A laser receiver must be fixed to a round mast, 35 mm outside, and moved up or down it by hand, without tools and often in gloves. With the mast's axis as datum, the receiver's back lies at x 32. Its pad is 80 mm wide and 122 high, with four M5 threads 66 mm apart across and 90 apart in height. The receiver weighs about 1.5 kg, centred roughly 94 mm from the mast's axis, and a 3 g jolt shakes it with 45 N. It must not turn or creep, since any movement shows in the floor. 600 are made a year, for outdoor use in cement splash.

A vee centres a round tube without play, so the clamp is a closed frame round the mast with a 90 degree vee on the receiver's side. Two hand knobs in the opposite wall press the mast into it. The section is the same all the way up, so it is extruded in 6063-T6 and sawn to 122 mm, the height of the receiver's pad.

The knobs sit 39 mm above and below the middle. That spread resists the receiver's overhang: 45 x 94 = 4,230 N mm over 78 mm is only 54 N. The wall they thread into is 12 mm thick, one and a half times the M8 thread.

The 6 mm flange is 80 mm wide to match the pad, with four 5.5 mm holes outside the frame's 52 mm body, where a key can reach. The opening is 39 mm wide, so the slackened clamp slides freely on the mast.

The part in CadQuery (millimetres):

```python
"""Receiver clamp. An extrusion with a vee, into which two knobs press the mast."""

from math import sqrt
import cadquery as cq

UPPER_MAST_D = 35
CLAMP_H = 122
CLAMP_FRONT = -36
CLAMP_BACK = 32
KNOB_ZS = (-39, 39)
RECEIVER_SCREWS = [(y, z) for y in (-33, 33) for z in (-45, 45)]

vee, flange = UPPER_MAST_D / sqrt(2) + 0.02, CLAMP_BACK - 6

half = [(CLAMP_FRONT, 26), (flange, 26), (flange, 40), (CLAMP_BACK, 40)]
body = (
    cq.Workplane("XY")
    .polyline(half + [(x, -y) for x, y in half[::-1]])
    .close()
    .extrude(CLAMP_H / 2, both=True)
    .edges("|Z exc <X")
    .fillet(1)
    .edges("|Z and <X")
    .fillet(4)
)

mast_opening = (
    cq.Workplane("XY")
    .polyline(
        [
            (vee, 0),
            (vee - 19.5, 19.5),
            (CLAMP_FRONT + 12, 19.5),
            (CLAMP_FRONT + 12, -19.5),
            (vee - 19.5, -19.5),
        ]
    )
    .close()
    .extrude(CLAMP_H / 2, both=True)
    .edges("|Z")
    .fillet(3)
)

knob_holes = (
    cq.Workplane("YZ", origin=(CLAMP_FRONT, 0, 0))
    .pushPoints([(0, z) for z in KNOB_ZS])
    .circle(8 / 2)
    .extrude(-CLAMP_FRONT)
)

screw_holes = (
    cq.Workplane("YZ", origin=(flange, 0, 0))
    .pushPoints(RECEIVER_SCREWS)
    .circle(5.5 / 2)
    .extrude(CLAMP_BACK - flange)
)

result = body.cut(mast_opening).cut(knob_holes).cut(screw_holes)
```
